A removable guardrail section along an engine opening needs its top bar. It joins two upright posts, each 20 mm square, whose axes are 278 mm apart. Further sections follow at both ends, so everything must fit within 312 mm, that is 17 mm beyond each post's axis. The ends are closed with plugs that have 3 mm heads. Hands may push the bar sideways with 100 N. It is used indoors and lifted out by hand, and the order is for two pieces a year.

A push of 100 N in the middle of a 278 mm span bends the bar by 100 × 278 / 4 = 7 N·m. Square tube, 20 × 20 × 1.5 mm, has a modulus of 637 mm³ and sees 11 MPa. Strength therefore does not decide the size. The bar matches the posts so that the faces are flush and easy to weld, and the thin wall keeps the section light to lift out.

I use 6061, sawn square to 305 mm. With a 3 mm plug head at each end, the bar measures 311 mm and leaves 0.5 mm free at either side of its 312 mm place. Sections can then be lifted out singly without rubbing on their neighbours. It needs no holes, since the posts are welded to its underside.

The part in OpenSCAD (millimetres):

```openscad
// Inner rail.

$fn = 96;

SQUARE = 20; // square tube of frames and rails
SQUARE_WALL = 1.5;
PLUG_HEAD = 3;
RAIL_GAP = 0.5;
RAIL_INNER = 312;
RAIL_END = PLUG_HEAD + RAIL_GAP;
length = RAIL_INNER - 2 * RAIL_END;
width = SQUARE;
height = SQUARE;
wall = SQUARE_WALL;

module tube() {
    rotate([90, 0, 90])
        linear_extrude(length)
            difference() {
                square([width, height], center = true);
                square([width - 2 * wall, height - 2 * wall], center = true);
            }
}

tube();
```
